This cover closes the top of a pool robot over its swinging jet head, lets the jet out at either end, and carries a lifting handle that may be snatched with 140 N. From the pump's axis and the lid's flat top: four lid posts with 3.2 mm holes end at radius 67, height 26, at 60°, 120°, 240° and 300° from the travel axis x; the head sweeps to radius 61 and height 36, with a 14 mm pivot up to 44; its 27 x 20 mm jet leaves at height 24. The handle's feet, with screw bosses at (±58, ±7.5), land at height 57 and need hand room between them, and outlet flaps hang on 2 mm pins at x ±73.8, height 51, by 3 mm arms centred 11.7 mm off the middle; 30,000 a year, in sun and chlorine.

Sun and chlorine point to ASA, and the domed shape to moulding, with a 2.5 mm wall. Both outlets run open down to the foot, so the core forms them as it draws out. They are 37 mm wide at the foot and still over 33 mm at the top of the jet, about 3 mm clear of it on each side.

The 140 N goes through four bosses onto the lid's posts, 35 N each, with pilot holes 11.5 mm deep. The foot itself stays 1 mm above the lid, so the posts alone set the height. Under the deck a blind socket holds the head's pivot with about 0.4 mm of room all round. The deck dips between the handle's feet to make room for the hand.

The flap lugs are centred 15 mm off the middle, 0.3 mm outside the flap's arms, with 2.2 mm holes in which the pins turn freely. The holes lie across the mould's draw, so pins on slides form them, and pull out sideways before the part is freed.

CAD program (CadQuery, mm):

```python
"""Turret. Z is measured from the ground, with the lid's flat top at Z = 124."""

import math
import cadquery as cq

WALL, THIN, DRAFT = 2.5, 2, 1
TURRET_Z, TURRET_R = 125, 79
HANDLE_Z = 181  # the hollow handle is parted from the turret here
DOME = [(75, 158.5), (72.8, 170), (69.5, 179), (63, 188.5), (55, 196), (45.5, 202), (32, 208), (16, 212.2), (0, 213.5)]
OPENING = [
    ((0, 205), (0, 14, 208), (0, 11, 212.8)),
    ((17, 203.8), (20, 14.5, 206.3), (22, 11.5, 210.3)),
    ((32, 199.8), (38, 16.5, 200.5), (41, 14, 203.7)),
    ((42, 193.3), (51, 19.5, 192.5), (55.3, 18, 194.3)),
    ((47.5, 186.3), (58.5, 23, 184), (63, 22.5, 185)),
    ((49.5, 180), (61.5, 27, 176.5), (66, 28, 175)),
    ((47, 176), (60.5, 32.5, 170.5), (65.3, 35, 166.5)),
    ((40, 174.4), (54.5, 41, 167.8), (59.5, 45, 161.3)),
    ((29, 173.7), (42, 53.5, 167.1), (46, 59, 159.2)),
    ((15, 173.5), (23, 64, 167), (25, 70.7, 158.6)),
    ((0, 173.5), (0, 68, 167), (0, 75, 158.5)),
]
OPENING_Z = 188
GRIP_GATES = (51.2, 66.8)  # of the grip insert and the handle, over a pocket in the turret
HANDLE_SCREWS = [(x, y) for x in (-58, 58) for y in (-7.5, 7.5)]
SPOUT = ((81.6, 22, TURRET_Z), (77, 19.5, 170))  # its face, half width and height, at foot and top
SPOUT_BLEND, SPOUT_CORNER = [(3.3, 3.5, 0.5), (5.6, 6.4, 2), (7.3, 8.3, 4.5), (9.6, 10.6, 8.5)], 2.5  # behind its face at foot and top, and how much wider
FLAP_X = 73.8
FLAP_Z = 175
EYE_R = 2.6
LUG_T = 3
FLAP_LUG_Y = 15
PIN_LOOSE = 2.2
VOLUTE_Z = 138
NOZZLE_H = 20
PIVOT_D = 14
PIVOT_Z = 168
SOCKET_Z = VOLUTE_Z + NOZZLE_H + THIN + 0.5
POST_R, POST_Z, POST_ANGLES = 67, 150, (60, 120, 240, 300)
PILOT = 2.4
CLEAR = 3.2
BOSS = 6.5


def turned(profile):
    """A solid of revolution about Z, from its (radius, height) outline."""
    return cq.Workplane("XZ").polyline(profile).close().revolve(360, (0, 0, 0), (0, 1, 0))


def post(d, z0, z1, draft=DRAFT):
    """A round post or hole that is d across at z0 and narrows toward z1."""
    return turned([(0, z0), (d / 2, z0), (d / 2 - abs(z1 - z0) * math.tan(math.radians(draft)), z1), (0, z1)])


def pilot(z0, z1):
    """The hole for a thread-forming screw that enters at z0, with its lead-in."""
    lead, taper = z0 + math.copysign(0.5, z1 - z0), abs(z1 - z0) * math.tan(math.radians(0.55))
    return turned([(0, z0), (PILOT / 2 + 0.35, z0), (PILOT / 2, lead), (PILOT / 2 - taper, z1), (0, z1)])


def across(points, x0, x1):
    """A (y, z) outline drawn out from x0 to x1."""
    return cq.Workplane("YZ", origin=(x0, 0, 0)).polyline(points).close().extrude(x1 - x0)


def circle_of(body, radius, angles):
    return [body.translate((radius, 0, 0)).rotate((0, 0, 0), (0, 0, 1), angle) for angle in angles]


def both(body):
    """A body and its twin, half a turn round the robot."""
    return body.union(body.rotate((0, 0, 0), (0, 0, 1), 180))


def closed_curve(points):
    edge = cq.Edge.makeSpline([cq.Vector(*p) for p in points], periodic=True, parameters=list(range(len(points) + 1)))
    return cq.Wire.assembleEdges([edge])


def skinned(*runs):
    """A solid through runs of closed lines, smooth within a run and creased between runs; the first and last line are flat."""
    faces = [cq.Face.makeFromWires(runs[0][0]), cq.Face.makeFromWires(runs[-1][-1])]
    for run in runs:
        loft = cq.Solid.makeLoft(run, len(run) == 2)
        faces += [face for face in loft.Faces() if face.geomType() != "PLANE"]
    return cq.Workplane(obj=cq.Solid.makeSolid(cq.Shell.makeShell(faces)).fix())


def creased(lines):
    return [list(pair) for pair in zip(lines, lines[1:])]


def dome(wall=0.0):
    """The turret before its opening is cut, or the same less a wall."""
    points = [cq.Vector(r, z) for r, z in DOME]
    ways = [(points[k + 1] - points[max(k - 1, 0)]).normalized() for k in range(len(points) - 1)] + [cq.Vector(-1, 0)]
    points = [p + cq.Vector(-way.y, way.x) * wall for p, way in zip(points, ways)]
    rim = cq.Vector(TURRET_R - wall, TURRET_Z)
    lean = (points[0] - rim).normalized()
    foot = rim - lean * (2 * wall)
    return (
        cq.Workplane("XZ")
        .spline(points, tangents=[lean, ways[-1]])
        .lineTo(0, foot.y)
        .lineTo(foot.x, foot.y)
        .close()
        .revolve(360, (0, 0, 0), (0, 1, 0))
        .rotate((0, 0, 0), (0, 0, 1), 180)
    )


def round_opening(half):
    """A closed line round the hand opening, from its half at +X."""
    return closed_curve((half + [(-x, y, z) for x, y, z in half[-2:0:-1]])[len(half) - 1 :] + half[: len(half) - 1])


def opening_line(share, side, out=0.0):
    """A line of the opening's wall, at a share of the way from its throat to the bevel, moved into the plastic by out."""
    half = [cq.Vector(x + (edge[0] - x) * share**2, side * edge[1] * share, z + (edge[2] - z) * share**2) for (x, z), edge, _ in OPENING]
    near = [cq.Vector(-half[1].x, 0, half[1].z), *half, cq.Vector(-half[-2].x, 0, half[-2].z)]
    outward = [cq.Vector(a.z - b.z, 0, b.x - a.x).normalized() for a, b in zip(near, near[2:])]
    return [(p + n * out).toTuple() for p, n in zip(half, outward)]


def bevel_line(share, side):
    return [(a[0] + (b[0] - a[0]) * share, side * (a[1] + (b[1] - a[1]) * share), a[2] + (b[2] - a[2]) * share) for _, a, b in OPENING]


def opening(wall=0.0):
    """The hand opening with its bevels; with a wall, the same tunnel that much wider and without them."""
    tunnel = [opening_line(abs(share), math.copysign(1, share), wall) for share in (-1, -0.5, 0, 0.5, 1)]
    ends = []
    for side, edge in ((-1, tunnel[0]), (1, tunnel[-1])):
        lines = [edge] if wall else [edge, bevel_line(1.8, side)]
        ends.append(lines + [[(x * 1.2, side * 110, OPENING_Z + (z - OPENING_Z) * 1.2) for x, _, z in lines[-1]]])
    runs = [*creased(ends[0][::-1]), tunnel, *creased(ends[1])]
    return skinned(*[[round_opening(line) for line in run] for run in runs])


def turret_skin():
    return dome().cut(opening())


def spout():
    """An outlet's outside, which blends from its face into the turret; it ends level with the turret's foot."""
    (x0, w0, z0), (x1, w1, z1) = SPOUT
    outlines = []
    for foot, top, flare in [(0, 0, 0), *SPOUT_BLEND]:
        high = cq.Vector(x1 - top, w1 + flare, z1)
        low = high + (cq.Vector(x0 - foot, w0 + flare, z0) - high) * 1.1
        corners = [cq.Vector(low.x, -low.y, low.z), low, high, cq.Vector(high.x, -high.y, high.z)]
        face = cq.Face.makeFromWires(cq.Wire.makePolygon(corners, close=True))
        upper = [v for v in face.Vertices() if v.Z > z0]
        outlines.append(face.fillet2D(SPOUT_CORNER + 0.8 * flare, upper).outerWire())
    below = cq.Workplane("XY", origin=(0, 0, z0)).rect(200, 200).extrude(-50)
    return cq.Workplane(obj=cq.Solid.makeLoft(outlines)).cut(below)


def turret_room(wall=WALL):
    """The room inside the turret: under the bevel and the deck, and up into the handle's feet."""
    _, (_, r1, z1), (_, r0, z0) = OPENING[-1]
    slope, top = (z1 - z0) / (r0 - r1), HANDLE_Z - wall

    def height(r):
        return z0 + (r0 - r) * slope - wall * math.hypot(1, slope)

    bevel = turned([(0, 110), (85, 110), (85, height(85)), (r0 - (top - height(r0)) / slope, top), (0, top)])
    foot = [(y - wall, z - wall / 2) for y, z in ((47, 155), (30.3, 171.5), (26.7, 177))] + [(26.5 - wall, top)]
    feet = across(foot + [(-y, z) for y, z in foot[::-1]], -85, 85)
    return dome(wall).intersect(bevel.union(feet)).cut(opening(wall))


def flap_lugs():
    """The two pairs of eyes for the flaps' pins."""
    z1 = SPOUT[1][2]
    lug = (
        cq.Workplane("XZ", origin=(FLAP_X, 0, FLAP_Z))
        .circle(EYE_R)
        .extrude(LUG_T / 2, both=True)
        .polyline([(-9, EYE_R + 0.4), (-9, z1 - FLAP_Z - 1), (EYE_R + 0.15, z1 - FLAP_Z - 1), (EYE_R, 0), (0, EYE_R)])
        .close()
        .extrude(LUG_T / 2, both=True)
        .moveTo(0, 0)
        .circle(PIN_LOOSE / 2)
        .extrude(LUG_T / 2, both=True, combine="cut")
    )
    return both(lug.translate((0, -FLAP_LUG_Y, 0)).union(lug.translate((0, FLAP_LUG_Y, 0))))


def make_turret():
    (_, w0, z0), (_, w1, z1) = SPOUT
    room = turret_room()
    for boss in circle_of(post(BOSS + 0.6, POST_Z + 20, POST_Z), POST_R, POST_ANGLES):
        room = room.cut(boss)
    room = room.cut(post(PIVOT_D + 5, HANDLE_Z, SOCKET_Z))

    handle = cq.Workplane("XY", origin=(0, 0, HANDLE_Z)).rect(200, 200).extrude(50)
    turret = turret_skin().cut(handle).union(both(spout())).union(flap_lugs()).cut(room)
    outlet = across([(3.5 - w0, z0 - 1), (w0 - 3.5, z0 - 1), (w1 - 3.2, z1 - 3.5), (3.2 - w1, z1 - 3.5)], 66, 90)
    turret = turret.cut(both(outlet))
    # The socket for the jet head's pivot
    bore = PIVOT_D / 2 + 0.3
    turret = turret.cut(turned([(0, SOCKET_Z), (bore + 0.8, SOCKET_Z), (bore + 0.1, SOCKET_Z + 1), (bore - 0.05, PIVOT_Z + 2.5), (0, PIVOT_Z + 2.5)]))
    for hole in circle_of(pilot(POST_Z, POST_Z + 11.5), POST_R, POST_ANGLES):
        turret = turret.cut(hole)
    for x, y in HANDLE_SCREWS:
        turret = turret.cut(post(CLEAR, HANDLE_Z - WALL, HANDLE_Z, 0).translate((x, y, 0)))
    pocket = (
        cq.Workplane(cq.Plane((sum(GRIP_GATES) / 2, 0, HANDLE_Z), (1, 0, 0), (0, 0, -1)))
        .placeSketch(cq.Sketch().rect(GRIP_GATES[1] - GRIP_GATES[0] + 1.8, 4).vertices().fillet(1))
        .extrude(0.8, taper=3)
    )
    return turret.cut(both(pocket))


result = make_turret()
```
